This head closes round a seized ISO 4032 nut, M8 (13 mm across flats) to M24 (36 mm across flats, 21.5 mm high), and backs its far flat while a 24.75 mm round chisel with a 50 degree wedge splits the near one with 106 kN. All distances run along the chisel's axis from the line of two 13 mm cross pins, which lie 25.5 mm either side of that axis: the edge, which is parallel to the pins, moves from 52.5 to 78.5 mm ahead, where it should just reach an M8 nut's thread, and the head must guide the chisel. The pins sit in a fork with a 16 mm gap, 34 mm over its ears, which lie 14 to 37.5 mm from the axis, end 12 mm ahead of the pins and rise from a floor 13 mm behind them; 2,000 heads are needed a year for outdoor use.

The anvil lies 89 mm ahead of the pins. That leaves 36.5 mm for an M24 nut at rest and 10.5 mm at full travel, which is where an M8 thread begins (6.5 + 4 mm).

The opening is 41 mm across its slanted flats. An M24 nut then has about 1.4 mm at its side corners, so its halves can part as the wedge goes in.

Each side of the ring is 12.5 x 25 mm and carries 53 kN, or 170 MPa in tension. Bending at the corners adds far more, so the side corners have a 9 mm inner radius and the steel is 42CrMo4 at 48 HRC. The head is forged flat, milled, reamed and then hardened.

Behind the ring the base thickens to 34 mm round a 25 mm bore, 59 mm long, which guides the chisel. Two lugs, 15.7 mm thick, enter the fork. The base ends 12 mm behind the pins, 1 mm short of the fork's floor.

The part in FreeCAD (millimetres):

```python
"""Ring head. The origin is the middle of the ring, on the chisel's axis; X runs back to the pins' line at x = 70, and Y runs along the pins."""

import math
import FreeCAD as App
import Part
from FreeCAD import Vector

RING_AF, RING_WALL, RING_T, ANVIL_X = 41, 12.5, 25, -19  # an ISO 4032 M24 nut lies on the anvil, and its halves can open 6
RING_INNER_R, RING_VERTEX_R, RING_OUTER_R, WAIST_R = 3, 9, 6, 10
STEP_X, STEP_R, STEP_CHAMFER, BEVEL, BEVEL_END = 23, 2, 2, 0.8, 19
BASE_T, BASE_END, BASE_SLOPE = 34, 82, 23
LUG_T, LUG_TOP, LUG_R = 15.7, 38.5, 3
NOTCH_X, NOTCH_Z, NOTCH_R, LUG_ROOT_R = 56, 12.5, 6, 1
GUIDE_D = 25
PIN_X, PIN_Z, PIN_D = 70, 25.5, 13

ORIGIN = Vector(0, 0, 0)
X_AXIS, Y_AXIS, Z_AXIS = Vector(1, 0, 0), Vector(0, 1, 0), Vector(0, 0, 1)


def head_outline():
    """Corners (x, z, radius) of the ring head's upper half, from the front."""
    outer = RING_AF / 2 + RING_WALL
    corner = outer / math.cos(math.radians(30))
    waist = corner - STEP_X * math.tan(math.radians(30))
    crest = STEP_X + (LUG_TOP - waist) / math.tan(math.radians(BASE_SLOPE))
    return [(-outer, corner / 2, RING_OUTER_R), (0, corner, RING_OUTER_R), (STEP_X, waist, WAIST_R), (crest, LUG_TOP, LUG_R), (BASE_END, LUG_TOP, LUG_R)]


def opening_outline():
    """Corners (x, z, radius) of the ring's opening, anticlockwise; its rear side lies in the step."""
    corner = RING_AF / 2 / math.cos(math.radians(30))
    lower = [(x, abs(x) * math.tan(math.radians(30)) - corner, r) for x, r in ((ANVIL_X, RING_INNER_R), (0, RING_VERTEX_R), (STEP_X, RING_INNER_R))]
    return lower + [(x, -z, r) for x, z, r in reversed(lower)]


def rounded(corners):
    """A face in the XY plane from corners (u, v, radius)."""
    points = [Vector(u, v, 0) for u, v, radius in corners]
    edges, ends = [], []
    for i, point in enumerate(points):
        radius = corners[i][2]
        back = (points[i - 1] - point).normalize()
        ahead = (points[(i + 1) % len(points)] - point).normalize()
        half = back.getAngle(ahead) / 2
        start = point + back * (radius / math.tan(half))
        end = point + ahead * (radius / math.tan(half))
        if radius:
            middle = point + (back + ahead).normalize() * (radius / math.sin(half) - radius)
            edges.append(Part.Arc(start, middle, end).toShape())
        ends.append((start, end))
    for i in range(len(ends)):
        edges.append(Part.LineSegment(ends[i - 1][1], ends[i][0]).toShape())
    return Part.Face(Part.Wire(Part.sortEdges(edges)[0]))


def head_plate(thickness):
    """The head's outline and opening, with bevelled edges."""
    upper = head_outline()
    outline = rounded([(x, -z, r) for x, z, r in upper] + upper[::-1]).extrude(Z_AXIS * thickness)
    opening = rounded(opening_outline()).extrude(Z_AXIS * thickness)
    plate = outline.cut(opening)
    rims = [e for e in plate.Edges if e.BoundBox.ZLength < 0.01]
    plate = plate.makeChamfer(BEVEL, rims)
    # stand it up, with its thickness along Y
    return plate.translated(Vector(0, 0, -thickness / 2)).rotated(ORIGIN, X_AXIS, 90)


# the ring is thinner than its base
step = [
    (BEVEL_END, RING_T / 2, 0),
    (STEP_X, RING_T / 2, STEP_R),
    (STEP_X, BASE_T / 2 - STEP_CHAMFER, 0),
    (STEP_X + STEP_CHAMFER, BASE_T / 2, 0),
    (STEP_X + STEP_CHAMFER, BASE_T, 0),
    (-RING_AF, BASE_T, 0),
]
ring_space = rounded(step + [(x, -y, r) for x, y, r in reversed(step)])
ring_space = ring_space.translated(Vector(0, 0, -LUG_TOP)).extrude(Z_AXIS * (2 * LUG_TOP))

# for the fork's ears
notch = rounded([(NOTCH_X, NOTCH_Z, NOTCH_R), (BASE_END + 5, NOTCH_Z, 0), (BASE_END + 5, LUG_TOP + 5, 0), (NOTCH_X, LUG_TOP + 5, 0)])
notch = notch.extrude(Z_AXIS * BASE_T)
notch = notch.makeFillet(LUG_ROOT_R, [e for e in notch.Edges if e.BoundBox.ZMax < 0.01])
notch_pair = [notch, notch.mirror(ORIGIN, Y_AXIS)]
notches = [n.translated(Vector(0, 0, LUG_T / 2)).rotated(ORIGIN, X_AXIS, angle) for n in notch_pair for angle in (90, -90)]

pin_holes = [Part.makeCylinder(PIN_D / 2, 2 * LUG_T, Vector(PIN_X, -LUG_T, z), Y_AXIS) for z in (PIN_Z, -PIN_Z)]

# the guide's hole runs out into the ring's opening
guide_length = BASE_END - RING_AF / 2 + 5
guide_hole = Part.makeCylinder(GUIDE_D / 2, guide_length, Vector(BASE_END - guide_length, 0, 0), X_AXIS)

result = head_plate(BASE_T).cut(ring_space).fuse(head_plate(RING_T)).removeSplitter()
for tool in notches + pin_holes + [guide_hole]:
    result = result.cut(tool)
result = result.removeSplitter()

Part.show(result)
```
